Insulation is needed between the steel lid of a mains power supply and the parts below it, which carry about 400 V. Coordinates in mm: x from the case's left side, y from its front.

- It is glued to the lid's flat underside, between chassis walls at x 1.9 and x 52.6. The chassis ends at y 319.
- Tall live parts stand from y 30 back; the nearest is 2.6 below the lid.
- The lid has two windows, 6.6 x 18 (long side along y), centred at x 46.7, y 212 and 276. They must be closed with reinforced insulation, yet the card tops behind them must stay visible. Those tops are 0.6 below the lid.
- A fan passes up through the lid at x 3.4 to 43.4, y 64.4 to 92.4. Two screw heads stand 2.4 out from its front, with their tops 0.45 below the lid. Behind it a plastic partition crosses the case, y 92.4 to 94.4, and reaches to 0.5 below the lid; its two screw bosses are as high and run back to y 100.4.
- Flame-retardant; parts near it run warm.
- 100,000 a year.

Two demands meet at the windows: reinforced insulation, for which a single solid layer should be at least 0.4 mm thick, and only 0.6 mm of room over the cards. A 0.4 mm film satisfies both and leaves 0.2 mm, and 0.1 mm over the partition behind the fan. As 0.4 is the least allowed, the sheet must be ordered at 0.40 to 0.45 mm, not at 0.4 give or take. The glue is a 0.05 mm transfer adhesive that stays off the windows, but the film hangs lower by its thickness. With the thickest sheet that leaves 0.1 mm over the cards and nothing over the partition. So the glue also stops 10 mm short of the partition, ahead of it and behind; there the film is free to lie up against the steel, with 0.05 mm to spare. It has to be clear, so I take flame-retardant polycarbonate.

One sheet does the whole lid. It runs from x 2.8 to 51.7, 0.9 mm clear of each chassis wall, and from y 26 to 318. Past the windows' right edge it still overlaps the steel by 1.7 mm.

The fan interrupts it. I notch the film from the left edge to x 43.9, which leaves a strip 7.8 mm wide on the right. The notch starts 3.5 mm ahead of the fan, which keeps the film 1.1 mm clear of the screw heads. The front and rear parts thus stay in one piece and are placed in one go. The outline is all straight cuts, with no holes, so a plain steel-rule die makes it.

The part in FreeCAD (millimetres):

```python
"""Roof liner. It shuts the cover's two small windows as reinforced insulation; the cards' tabs show through it."""

import FreeCAD as App
import Part
from FreeCAD import Vector

W = 54.5
L = 322
BASE_L = L - 3
FAN = 40
FAN_T = 28
FAN_X, FAN_Y = 23.4, 64.4
ROOF_T = 0.4
LINER_X = 2.8
ROOF_LINER_Y = 26


def liner(y0, thickness, ahead=0.5):
    """Insulating film from y0 to the rear, led round the fan."""
    film = Part.makeBox(W - 2 * LINER_X, BASE_L - 1 - y0, thickness, Vector(LINER_X, y0, 0))
    fan = Part.makeBox(
        FAN_X + FAN / 2 + 0.5,
        FAN_T + 0.3 + ahead,
        thickness,
        Vector(0, FAN_Y - ahead, 0),
    )
    return film.cut(fan)


result = liner(ROOF_LINER_Y, ROOF_T, ahead=3.5)
Part.show(result)
```
